The electronics housing of an underwater robot joint has a round opening that must be closed against 0.5 bar, opened for repair with a screwdriver, and used to carry up to 7 W from a servo into the water. Taking the housing's top face as zero, the opening has a 62 mm bore reaching 8 mm down, a seat for the rim at 2.2 mm, and two fixed hooks at ±15° whose tips reach in to 31.9 mm radius, with undersides 1.1 mm down; opposite them is a hole for a 2 mm countersunk screw at 33.8 mm radius. The seat is 66.6 mm across and widens to 37.3 mm radius round the screw, where four pockets, 1.3 mm deeper, let a screwdriver under the rim. A 12 mm shaft on the centre needs a 12 × 19 × 3 lip seal, a folded copper braid 5.8 mm high stands on the servo 10.2 mm down, and a fork plate sweeps 0.6 mm above the top; 36 are needed a year.

Heat decides the material: 6061 aluminium, turned so that the seal seat and the O-ring groove run true to each other, then milled and black anodised.

The 61.9 mm plug carries a 58 × 2 O-ring on a 58.8 mm root. In the 62 mm bore that leaves 1.6 mm for a 2 mm cord, a squeeze of 20 per cent. The roof is 4.7 mm thick, which makes room for the lip seal and presses the braid from 5.8 to 5.5 mm, so that it keeps contact.

Water pushes the lid inward. The main outward push comes from warm air: 40 K of warming adds about 0.14 bar, or 42 N on the bore. One screw and two hooks are enough for that. Notches let the rim pass the hooks, and a step 1.4 mm deep slides under them as the lid turns 10°. An ear of 37 mm radius takes the screw outside the seal. Everything stays flush, clear of the fork.

The model, in FreeCAD:

```python
"""Lid. Z points out of the housing, whose top face lies at Z = 31.2; the hooks are toward +X, the screw toward -X."""

import math

import FreeCAD as App
import Part
from FreeCAD import Vector

PLAY = 0.3  # round the housing's hooks
CLEAR_S = 2.4
TOP = 31.2
BORE, LID_D, LID_T, LID_FOOT, LID_ROOF, LID_HOLLOW = 62, 66, 2.2, 23.4, 26.5, 56
EAR_R, EAR_ANGLE, EAR_SCREW, LID_SINK = 37, 45, -33.8, 4.5
LID_PLUG = BORE - 0.1
TONGUE_Z, HOOK_TIP, HOOK_R, HOOK_ANGLES = 29.8, 31.9, 3, (-15, 15)  # opposite its screw, the lid reaches under two hooks of the casing
LID_TURN = 10  # the lid is pressed in square, its notches passing the hooks, and is then turned home by so many degrees
RING_ROOT = 58.8
RING_W = 2.7
RING_Z = 26.1
SEAL_D = 19
SEAL_W = 3
SHAFT_HOLE = 14
LID_SEAL_Z = LID_ROOF + 1


def polar(radius, angle):
    """A point in the XY plane, its angle in degrees from +X."""
    return Vector(radius * math.cos(math.radians(angle)), radius * math.sin(math.radians(angle)), 0)


def post(d, z0, z1, at=Vector(0, 0, 0)):
    """A cylinder along Z."""
    return Part.makeCylinder(d / 2, z1 - z0, Vector(at.x, at.y, z0))


def turned(profile):
    """A profile of (radius, z), revolved about Z."""
    points = [Vector(x, 0, z) for x, z in profile]
    face = Part.Face(Part.makePolygon(points + points[:1]))
    return face.revolve(Vector(0, 0, 0), Vector(0, 0, 1), 360)


def lid_plate(z0, z1):
    """The lid's plate: a disc with an ear toward -X and a relief at each root of the ear."""
    ear = Part.makeCylinder(EAR_R, z1 - z0, Vector(0, 0, z0), Vector(0, 0, 1), 2 * EAR_ANGLE)
    ear.rotate(Vector(0, 0, 0), Vector(0, 0, 1), 180 - EAR_ANGLE)
    plate = post(LID_D, z0, z1).fuse(ear).removeSplitter()
    for side in (1, -1):
        plate = plate.cut(post(2 * 2.2, z0, z1, polar(LID_D / 2 + 1, 180 + side * EAR_ANGLE)))
    return plate


def hook_spot(angle):
    """The centre of a hook's round nose."""
    return polar(HOOK_TIP + HOOK_R, angle)


def hook_track(z0, height):
    """The step in the lid's rim along which the hooks slide."""
    first, last = HOOK_ANGLES[0], HOOK_ANGLES[1] + LID_TURN
    middle = (first + last) / 2
    w = HOOK_R + PLAY
    inner, outer = HOOK_TIP + HOOK_R - w, HOOK_TIP + HOOK_R + w
    arcs = [
        Part.Arc(polar(outer, first), polar(outer, middle), polar(outer, last)),
        Part.Arc(polar(outer, last), hook_spot(last) + polar(w, last + 90), polar(inner, last)),
        Part.Arc(polar(inner, last), polar(inner, middle), polar(inner, first)),
        Part.Arc(polar(inner, first), hook_spot(first) + polar(w, first - 90), polar(outer, first)),
    ]
    track = Part.Face(Part.Wire([arc.toShape() for arc in arcs]))
    track.translate(Vector(0, 0, z0))
    return track.extrude(Vector(0, 0, height))


r, seat = LID_PLUG / 2, TOP - LID_T
a, b = RING_Z - RING_W / 2, RING_Z + RING_W / 2
plug = turned([(0, LID_ROOF), (LID_HOLLOW / 2, LID_ROOF), (LID_HOLLOW / 2, LID_FOOT), (r - 0.3, LID_FOOT), (r, LID_FOOT + 0.3),
               (r, a), (RING_ROOT / 2, a), (RING_ROOT / 2, b), (r, b), (r, seat), (0, seat)])
lid = lid_plate(seat, TOP).fuse(plug).removeSplitter()

lid = lid.cut(turned([(0, LID_ROOF), (SHAFT_HOLE / 2, LID_ROOF), (SHAFT_HOLE / 2, LID_SEAL_Z), (SEAL_D / 2, LID_SEAL_Z),
                      (SEAL_D / 2, LID_SEAL_Z + SEAL_W), (SEAL_D / 2 + 0.3, TOP), (0, TOP)]))
for angle in HOOK_ANGLES:
    lid = lid.cut(post(2 * (HOOK_R + PLAY), seat, TONGUE_Z, hook_spot(angle + LID_TURN)))
lid = lid.cut(hook_track(TONGUE_Z, LID_T))

# the countersunk screw hole in the ear
lid = lid.cut(post(CLEAR_S, seat, TOP, Vector(EAR_SCREW, 0, 0)))
lid = lid.cut(Part.makeCone(LID_SINK / 2, CLEAR_S / 2, (LID_SINK - CLEAR_S) / 2, Vector(EAR_SCREW, 0, TOP), Vector(0, 0, -1)))

result = lid.removeSplitter()
Part.show(result)
```
